This part carries a drone's motor on the end of its arm, a 50 mm carbon tube. Heights are from the tube's axis, x along it.

The motor's foot sits at 32 mm. It has a 30 mm centring recess, 4 mm deep, and M6 threads at (±19, ±32.9), screwed from below. Two caps, each 12 mm long, close round the tube from underneath at x = ±36, with M5 screws at ±32 to each side. A plastic cover hangs from M4 screws at (0, ±34), against a face at 26 mm. The tube has a 5.1 mm hole on top at x = 36, to stop the pod from turning.

Peak thrust is 600 N, away from the tube on some arms and toward it on others, with 42 N m about the motor's axis. The motor draws its cooling air up from below. Its shaft's end, 21 mm across, turns in the middle and reaches down to 28.6 mm. Outdoors; 300 a year.

I need a stiff seat with as little metal as possible in the air's way. So the saddle is a bridge: two 12 mm end walls grip the tube, and a 6 mm plate joins them. The open middle lets the motor screws go in from below, and two slots of 11 x 44 mm in the plate pass air up into the motor.

The caps are 72 mm apart, so 42 N m puts 583 N across each. Thrust away from the tube adds 150 N to each of the four M5 screws. 6061 is ample, and 14 mm threads keep the screws safe in it.

A 29.96 mm spigot, 3 mm high, centres the motor; its 25 mm bore leaves room for the shaft's end. A pin pressed into a 4.97 mm hole enters the tube, so turning the pod doesn't depend on friction alone.

It is milled from bar, the motor's side first and then the tube's.

The model, in CadQuery:

```python
"""Pod saddle."""

import math
import cadquery as cq

TUBE_D = 50
SPLIT = 0.5                                 # each half of a clamp stops this short of the middle
PITCH = {3: 0.5, 4: 0.7, 5: 0.8, 6: 1, 8: 1.25}
CLEAR = {3: 3.4, 4: 4.5, 5: 5.5, 6: 6.6, 8: 9}
CLAMP_BOLT = 32
CAP_L = 12
SADDLE_L, SADDLE_W, SADDLE_TOP, SADDLE_PLATE, SPIGOT_D, SPIGOT_H = 84, 78, 32, 6, 30, 3
SADDLE_VENT_X, SADDLE_VENT = 23.5, (11, 44)
POD_CLAMP_X = (SADDLE_L - CAP_L) / 2
MOTOR_PCD = 76
COVER_SCREW = 34
SPIGOT_BORE = 25
TWIST_HOLE = 4.97


def level(z):
    return cq.Workplane("XY", origin=(0, 0, z))


def polar(r, degrees):
    return r * math.cos(math.radians(degrees)), r * math.sin(math.radians(degrees))


def pair(x, y):
    return [(x, y), (x, -y)]


def along(span):
    return [(span / 2, 0), (-span / 2, 0)]


def four(x, y):
    return pair(x, y) + pair(-x, y)


def studs(z, spots, d, height):
    """Cylinders that stand on the level, or hang from it if the height is negative."""
    return level(z).pushPoints(spots).circle(d / 2).extrude(height)


MOTOR_SCREWS = four(*polar(MOTOR_PCD / 2, 60))
POD_SCREWS = four(POD_CLAMP_X, CLAMP_BOLT)

under = SADDLE_TOP - SADDLE_PLATE
r, top = (SPIGOT_D - 0.04) / 2, SADDLE_TOP + SPIGOT_H

spigot = level(SADDLE_TOP).circle(r).extrude(SPIGOT_H).faces(">Z").chamfer(0.5)
gap = level(0).rect(SADDLE_L - 2 * CAP_L, 2 * SADDLE_W).extrude(under)
tube = cq.Workplane("YZ").circle(TUBE_D / 2).extrude(SADDLE_L, both=True)
vents = (
    level(under)
    .pushPoints(along(2 * SADDLE_VENT_X))
    .slot2D(SADDLE_VENT[1], SADDLE_VENT[0], 90)
    .extrude(SADDLE_PLATE)
)

result = (
    level(SPLIT)
    .rect(SADDLE_L, SADDLE_W)
    .extrude(SADDLE_TOP - SPLIT)
    .edges("|Z")
    .fillet(5)
    .union(spigot)
    .cut(gap)
    .cut(tube)
    .cut(studs(top, [(0, 0)], SPIGOT_BORE, -top))
    .cut(vents)
    .cut(studs(SADDLE_TOP, MOTOR_SCREWS, CLEAR[6], -SADDLE_PLATE))
    .cut(studs(SADDLE_TOP, pair(0, COVER_SCREW), 4, -SADDLE_PLATE))
    .cut(studs(SADDLE_TOP, [(POD_CLAMP_X, 0)], TWIST_HOLE, -SADDLE_TOP))  # anti-twist pin
    # Blind threads, drilled two pitches deeper.
    .cut(studs(SPLIT, POD_SCREWS, 5, 14))
    .cut(studs(SPLIT, POD_SCREWS, 5 - PITCH[5], 14 + 2 * PITCH[5]))
)
```
